Electronics on an underwater vehicle must stay dry at 150 m, where the sea presses with 1.5 MPa, and this part is the body of their housing. It holds a tray 136 mm wide and 270 mm long, and is closed at both ends by flat caps of 180 mm with pilots of 161.8 mm, 8 mm long, which have to come off for service. From outside it slides into a foam well of 180.2 mm or sits in hoops bored to 180.4 mm. A relief valve lets out any inner pressure above 0.7 bar. Twelve are needed a year.

The caps and the well settle a bore of 162 mm and an outside of 180 mm. The length is my choice: 300 mm leaves 284 mm between the pilots for the 270 mm tray.

The 9 mm wall is more than the sea asks, since 1.5 x 90 / 9 is only 15 MPa. The ends need it. Each has a recess at the bore, 2.1 mm wide and about 1.15 deep, for an O-ring of 1.5 mm cord, which the cap squeezes by 23 per cent. Outside that, six M4 threads on 173 mm still have metal on both sides.

The sea holds the caps on. Out of the water the screws must squeeze the O-ring, which takes roughly 0.6 kN with rubber of 70 Shore, and resist the relief pressure, about 1.5 kN. That makes 2.1 kN or 350 N each, which is little for an M4. I turn it from thick 6061 tube, bored half from each end, and anodise it against the salt water. The threads are masked and stay bare, because a zinc anode on one of the caps guards the tube through the screws.

The model, in build123d:

```python
"""Canister tube."""

from functools import cache
from math import cos, radians, sin, tan
from types import SimpleNamespace as Sizes
from build123d import *

def polar(r, angle):
    return r * cos(radians(angle)), r * sin(radians(angle))


def bolt_circle(d, count, start=0):
    return [polar(d / 2, start + 360 * k / count) for k in range(count)]


PITCH = {2.5: 0.45, 3: 0.5, 4: 0.7, 5: 0.8, 6: 1, 8: 1.25, 10: 1, 12: 1.5, 16: 2, 20: 1.5, 24: 1.5}  # ISO metric; 10, 12, 20 and 24 are the fine port threads
DRILL_POINT = 140
LEAD_IN = 0.4
DOWN = (0, 0, -1)
CANISTER = Sizes(od=180, bore=162, long=300, cap=14, pilot=8, pcd=173, screw=4, grip=11, cord=1.5, at=54)


def top_face(z):
    return Plane.XY.offset(z)


def under_face(z):
    """A plane at z that looks down; y is mirrored on it."""
    return Plane((0, 0, z), x_dir=(1, 0, 0), z_dir=DOWN)


def turned(*corners, mode=Mode.ADD):
    """Revolves a half section about Z. A corner is (r, z), or (r, z, chamfer)."""
    points = []
    for before, corner, after in zip(corners[-1:] + corners[:-1], corners, corners[1:] + corners[:1]):
        here = Vector(corner[:2])
        points += [here + (Vector(other[:2]) - here).normalized() * corner[2] for other in (before, after)] if len(corner) > 2 else [here]
    with BuildSketch(Plane.XZ) as section:
        Polygon(*points, align=None)
    revolve(section.sketch, Axis.Z, mode=mode)


def sunk(face, spots, *steps, point=False, angle=DRILL_POINT):
    """Holes into a face at the spots: steps of (diameter, depth), ending flat or in a drill's point."""
    outline, top = [(0, 0)], 0
    for d, depth in steps:
        outline += [(d / 2, 0, -top), (d / 2, 0, -depth)]
        top = depth
    tip = top + point * steps[-1][0] / 2 / tan(radians(angle / 2))
    tool = Solid.revolve(Face(Wire.make_polygon([*outline, (0, 0, -tip)])), 360, Axis.Z)
    add([face.location * Pos(*spot) * tool for spot in spots], mode=Mode.SUBTRACT)


def tapped(face, spots, d, screw_depth):
    """Blind threads that run 1.5 pitches past the screw, in holes drilled 2 pitches further."""
    thread = screw_depth + 1.5 * PITCH[d]
    sunk(face, spots, (d, thread), (d - PITCH[d], thread + 2 * PITCH[d]), point=True)


def gland_of(h):
    return 1.4 * h.cord, round(0.77 * h.cord, 2)


def pressure_tube(h):
    (wide, deep), r, bore = gland_of(h), h.od / 2, h.bore / 2
    with BuildPart() as tube:
        turned((bore + wide, 0), (r, 0, LEAD_IN), (r, h.long, LEAD_IN), (bore + wide, h.long), (bore + wide, h.long - deep), (bore, h.long - deep), (bore, deep), (bore + wide, deep))
        for face in (under_face(0), top_face(h.long)):
            tapped(face, bolt_circle(h.pcd, 6), h.screw, h.grip)
    return tube.part


@cache
def make_canister_tube():
    return pressure_tube(CANISTER)


result = make_canister_tube()
```
